The slip clutch in a toy's shoulder needs a carrier that turns with the shaft and lets the sliding clutch half move along it. All distances are from the middle of the shaft. The shaft is a steel hexagon, 5 mm across flats, up to 46 mm, and 3.96 mm round beyond. At 14 mm the carrier meets the hub of a gear, which may have a moulding mark 0.5 mm high and 1.3 mm wide at 3.3 mm radius, beside a flat of the hexagon; the carrier must also keep the shaft from sliding through that gear. A coil spring, 17.4 mm outside and 1.2 mm wire, pushes on it with 10 N at 16 mm.

The sliding half is acetal, with an 11.6 mm bore; it sits between 35 and 47 mm and moves inward by 1.3 mm. The half that it meshes with has a recess for the carrier's end, 15.4 mm across and up to 48.3 mm. It must take 0.18 N m and still slide under that load, greased. 80,000 a year.

Sliding under torque is the hard part, because friction at the drive faces adds to the spring. The further out those faces lie, the smaller their force. So four splines reach to 6.8 mm radius, beyond the other half's 5.8 mm bore. They bear at about 6.3 mm: 180 / 6.3 = 29 N, or 7 N on each.

PA6 against acetal slides well with grease, and moulding gives splines, flange and hexagon bore in one shot. The splines are 2 mm wide at the outer end and widen inward by their draft. The draft also makes them higher: from 6.8 mm radius at the outer end they grow until, at the flange, they measure 14.5 mm over their corners, inside a spring of 15.0 mm. That leaves the spring 0.25 mm a side. Splines of 7 mm radius would leave it 0.05 mm, less than a spring's own tolerance, so some springs would bind there and upset the clutch's force. The sliding half's designer is asked for slots to suit, of 6.9 mm radius at the outer end.

The bore is 4.92 mm across flats and straight for the last 6 mm, where it grips the shaft; then it opens with draft. A 1.5 mm floor meets the hexagon's end and sets the position. The flange, 14 to 16 mm out and 18.6 mm across, seats the spring and bears on the gear's hub, so that a pair of sleeves locks the shaft endways. Six shallow pockets, one at each flat, clear the gear's mark however it is fitted.

The part in FreeCAD (millimetres):

```python
"""Clutch sleeve. Pressed on the hexagon until its floor meets the shoulder. Its flange seats the spring, and stops the shaft against the output gear."""

import math
import FreeCAD as App
import Part
from FreeCAD import Vector

DRAFT = 0.6
GATE_ROOM, GATE_D = 0.5, 1.3  # a gate's vestige stands this high at most, and a pin gate is this wide
HUB_GATE_R = 3.3
SHAFT_AF = 5
SHAFT_HEX = 46
SHAFT_D = 4
HUB_HALF = 14
SLEEVE_D = 9
SLEEVE_END = SHAFT_HEX + 1.5
SPLINES = 4
SPLINE_R = 6.8  # at the outer end; the draft raises them toward the flange, where they must clear the spring
SPLINE_WIDE = 2
SPRING_D = 17.4
SPRING_X = HUB_HALF + 2
AXIS = Vector(0, 0, 1)


def tan(degrees):
    return math.tan(math.radians(degrees))


def rod(d, start, end):
    """A round boss or hole, d across at start, that widens toward end by its draft."""
    long = (end - start).Length
    return Part.makeCone(d / 2, d / 2 + long * tan(DRAFT), long, start, end - start)


def around(shape, count):
    """Copies of the shape, evenly spaced about z."""
    return [shape.rotated(Vector(), AXIS, i * 360 / count) for i in range(count)]


def hexagon(af, z):
    """The outline of a hexagon, af across its flats, with corners on x."""
    r = af / 2 / math.cos(math.radians(30))
    points = [Vector(r * math.cos(math.radians(60 * i)), r * math.sin(math.radians(60 * i)), z) for i in range(6)]
    return Part.makePolygon(points + points[:1])


def gate_pocket(at, way):
    """Takes the vestige of the pin gate that points this way from the piece seated here."""
    return rod(GATE_D + 0.8, at + way * GATE_ROOM, at - way * 0.2)


def splines():
    long, half = SLEEVE_END - (SPRING_X - 1), SPLINE_WIDE / 2
    grow = long * tan(DRAFT)
    key = Part.makeWedge(0, 0, -half, -half - grow, -grow, SPLINE_R, long, half, half + grow, SPLINE_R + grow)
    key.rotate(Vector(), Vector(1, 0, 0), -90)
    key.translate(Vector(0, 0, SLEEVE_END))
    return around(key, SPLINES)


flange = Part.makeCone(SPRING_D / 2 + 0.6, SPRING_D / 2 + 0.55, SPRING_X - HUB_HALF, Vector(0, 0, HUB_HALF))
barrel = rod(SLEEVE_D, Vector(0, 0, SLEEVE_END), Vector(0, 0, SPRING_X - 1))
sleeve = flange.multiFuse([barrel] + splines()).removeSplitter()

af, grip, mouth = SHAFT_AF - 0.08, SHAFT_HEX - 6, HUB_HALF - 1
sleeve = sleeve.cut(Part.Face(hexagon(af, grip)).extrude(Vector(0, 0, SHAFT_HEX - grip)))
wide = af + 2 * (grip - mouth) * tan(DRAFT)
sleeve = sleeve.cut(Part.makeLoft([hexagon(wide, mouth), hexagon(af, grip)], True, True))
sleeve = sleeve.cut(Part.makeCylinder((SHAFT_D - 0.08) / 2, SLEEVE_END + 2 - SHAFT_HEX, Vector(0, 0, SHAFT_HEX - 1)))

# one on each flat, for the output gear's gate
for pocket in around(gate_pocket(Vector(0, HUB_GATE_R, HUB_HALF), AXIS), 6):
    sleeve = sleeve.cut(pocket)

result = sleeve.removeSplitter()
Part.show(result)
```
